Close the side opening of a welding robot's turret, and carry the small board that keeps the encoders' battery. The board sits outside, under a separate cast cover, so that the cell can be changed while this part stays in place.

Positions are from the opening's centre, y upward.
- Opening 80 mm square, in a flat pad 104 mm square.
- Tapped holes in the pad: M4 at (±46, ±46), shared with the cover's long screws, and M3 at (±44, −14).
- Board 72 × 46 mm, its lower edge at y = −3. It stands on four bought stand-offs, 4.2 mm across, at (±32, 1) and (±32, 20).
- Four encoder leads pass through a bought cord grip that snaps into a 32 mm hole in 2 mm sheet. Its flanges are 36 mm across.
- Dust and spatter outside; 400 a year.

This is a flat plate with holes, so it is laser-cut from 2 mm S235, the thickness that the cord grip snaps into. Steel also holds the pressed stand-offs, and costs less than aluminium. Its weight hardly matters here: the plate is about 0.16 kg, low on the robot.

The outline is the pad's own 104 mm square with 6 mm corners.

The 32 mm hole sits at (0, −20). There the grip's 36 mm flange ends at −38, 2 mm inside the opening's edge, so the flange behind the sheet has room. The leads come out below the board's lower edge.

Four 4.5 mm holes let the cover's screws through. When they are out, the plate would fall with the board and its leads, so two 3.4 mm holes take M3 screws of its own. The four stand-off holes are 4.2 mm.

The part in CadQuery (millimetres):

```python
"""Turret lid."""

import cadquery as cq

CLEARANCE = {3: 3.4, 4: 4.5, 5: 5.5, 6: 6.6, 8: 9, 10: 11, 16: 18}


def grid(us, vs):
    return [(u, v) for u in us for v in vs]


TURRET_LID = 104
TURRET_LID_TAPS = grid((-44, 44), (-14,))
BOARD_COVER_TAPS = grid((-46, 46), (-46, 46))

LID_SHEET = 2
LID_GRIP = (0, -20), 32
BOARD_TAPS = grid((-32, 32), (1, 20))

spot, hole = LID_GRIP

result = (
    cq.Workplane("XY")
    .box(TURRET_LID, TURRET_LID, LID_SHEET, centered=(True, True, False))
    .edges("|Z")
    .fillet(6)
    .faces(">Z")
    .workplane(origin=(0, 0, LID_SHEET))
    .pushPoints(TURRET_LID_TAPS)
    .hole(CLEARANCE[3])
    .pushPoints(BOARD_COVER_TAPS)
    .hole(CLEARANCE[4])
    .pushPoints([spot])
    .hole(hole)
    .pushPoints(BOARD_TAPS)
    .hole(4.2)
)
```
